A drone's leg must come off for transport. This socket joins the leg's tube to the swinging knuckle above it; 200 are needed a year.

Datum: centre of the knuckle's end face, z down the leg, x outboard.

- The knuckle's end is 30 mm wide in x and 14 mm in y. It has a central M6 thread, and a 3 mm pin stands out of it at x = −10.
- The leg is a thin-walled tube, 28 mm outside, with a 4.1 mm cross hole fore and aft, 18 mm from its end. A plug inside stops it from crushing.
- A hard landing bends the joint outward with 24 N m at the datum.
- The leg may not rattle or turn, since it carries a long skid.
- Wet grass and grit.

A tube that must come out by hand needs play, and one that may not rattle needs none. The cup is therefore bored to 28.05 mm and slit, and the leg's cross bolt draws it shut. The slit is 1.2 mm wide and runs 27 mm up from the mouth on both sides, square to the bolt.

It is turned from aluminium 6061-T6 bar, then drilled and slit. The outside is 32 mm and the length 36 mm. Above the slit, 24 N m on a section modulus of about 1,320 mm³ gives 18 MPa.

A 4 mm floor seats the tube and takes an M6 screw up into the knuckle. One screw alone could let the cup turn, so a 3.1 mm hole at x = −10 fits over the knuckle's pin. The cross hole lies 22 mm down, which is 18 mm from the seated tube's end. Anodising protects it from wet.

CAD program (FreeCAD, mm):

```python
"""Leg cup. The origin is the brief's datum, but z points up the leg here, so the cup lies below z = 0."""

import FreeCAD as App
import Part
from FreeCAD import Vector

CLEAR = {2: 2.4, 3: 3.4, 4: 4.5, 6: 6.6}
DOWEL_X = -10
DOWEL_HOLE = 3.1
CUP_D, CUP_L, CUP_FLOOR, CUP_BOLT_AT, BOLT_HOLE = 32, 36, 4, 22, 4.1
CUP_SLIT = 1.2
CUP_SLIT_L = 27
LEG_D = 28


def section(*corners):
    """Half a section through the z axis: (radius, z)."""
    points = [Vector(x, 0, z) for x, z in corners]
    return Part.Face(Part.makePolygon(points + points[:1]))


CUP_BORE = LEG_D + 0.05  # the cross bolt draws the slit cup shut on the leg

r = CUP_D / 2
cup = section(
    (CLEAR[6] / 2, 0),
    (r - 0.8, 0),
    (r, -0.8),
    (r, 0.4 - CUP_L),
    (r - 0.4, -CUP_L),
    (CUP_BORE / 2 + 0.5, -CUP_L),
    (CUP_BORE / 2, 0.5 - CUP_L),
    (CUP_BORE / 2, -CUP_FLOOR),
    (CLEAR[6] / 2, -CUP_FLOOR),
).revolve(Vector(0, 0, 0), Vector(0, 0, 1), 360)

dowel_hole = Part.makeCylinder(DOWEL_HOLE / 2, CUP_FLOOR + 2, Vector(DOWEL_X, 0, -CUP_FLOOR - 1))
bolt_hole = Part.makeCylinder(BOLT_HOLE / 2, 2 * CUP_D, Vector(0, -CUP_D, -CUP_BOLT_AT), Vector(0, 1, 0))
slit = Part.makeBox(2 * CUP_D, CUP_SLIT, CUP_SLIT_L, Vector(-CUP_D, -CUP_SLIT / 2, -CUP_L))

result = cup.cut(dowel_hole).cut(bolt_hole).cut(slit)
Part.show(result)
```
